The lid of a home battery's inverter sits flush on top of the case, with its rim above the wall's edge instead of over it. Along the front and the rear, something fixed to the wall has to carry the lid and take its screws.

y = 0 is the wall's inner face, positive inward; z = 0 is the lid's underside; x = 0 is the middle of the wall.
- The steel wall, 1.2 mm thick, ends at z −11.8 and is straight for 254 mm either side of the middle.
- The lid's rim hangs down to z −11.3. Its inner face lies 0.2 mm outside the wall's inner face.
- Countersunk M3 × 6 screws come through the rim at x 0 and ±195, z −6.3.
- Ribs under the lid begin at y 16. Devices on the wall reach up to z −26.6.
- The lid weighs about 2.5 kg with its ribs.
- Indoors, dry. Two per inverter, 3,000 a year.

The lid needs a seat above the wall's edge and threads behind its rim. An angle gives both: one leg is welded to the wall and stands up behind the rim, the other lies under the lid. I use 1.5 mm DC01 steel, laser-cut and bent, since it spot-welds to the steel wall and takes the same powder coat.

The upright leg is 25 mm high. Its upper 11.8 mm stands above the wall, and the lower 13.2 mm overlaps it for the spot welds, yet ends 1.6 mm above the nearest device. The level leg reaches 12 mm inward, 4 mm short of the lid's ribs.

At 440 mm the rail passes both outer screws by 25 mm and stays on the straight part of the wall.

Three 4.2 mm holes take pressed-in M3 nuts. Their edges come within 1.2 mm of the bend, where folding would pull them out of round, so they are drilled after bending.

CAD program (CadQuery, mm):

```python
"""Lid rail. Spot-welded inside the inverter's wall (y = 0), with three clinch nuts; the lid lies on it (z = 0)"""

import cadquery as cq

INVERTER_H = 126
SKIN = 1.2
PLATE = 1.5
CLINCH = {3: (4.2, 6.3, 1.5), 4: (5.4, 7.9, 2), 6: (8.7, 11, 4)}  # hole, body, height
LID_SCREW_XS = (-195, 0, 195)
RIM_SCREW_Z = INVERTER_H - 7.5
LID_RAIL_L, LID_RAIL_H, LID_RAIL_W = 440, 25, 12
LID_RAIL_NUTS = [(x, RIM_SCREW_Z - INVERTER_H + SKIN) for x in LID_SCREW_XS]


def lid_angle():
    """A folded sheet, with an inside radius of one thickness."""
    return (
        cq.Workplane("YZ")
        .polyline([
            (0, -LID_RAIL_H),
            (0, 0),
            (LID_RAIL_W, 0),
            (LID_RAIL_W, -PLATE),
            (PLATE, -PLATE),
            (PLATE, -LID_RAIL_H),
        ])
        .close()
        .extrude(LID_RAIL_L / 2, both=True)
        .edges(cq.selectors.NearestToPointSelector((0, 0, 0)))
        .fillet(2 * PLATE)
        .edges(cq.selectors.NearestToPointSelector((0, PLATE, -PLATE)))
        .fillet(PLATE)
    )


nut_holes = (
    cq.Workplane("XZ")
    .pushPoints(LID_RAIL_NUTS)
    .circle(CLINCH[3][0] / 2)
    .extrude(3, both=True)
)
rail = lid_angle().cut(nut_holes)

result = rail
```
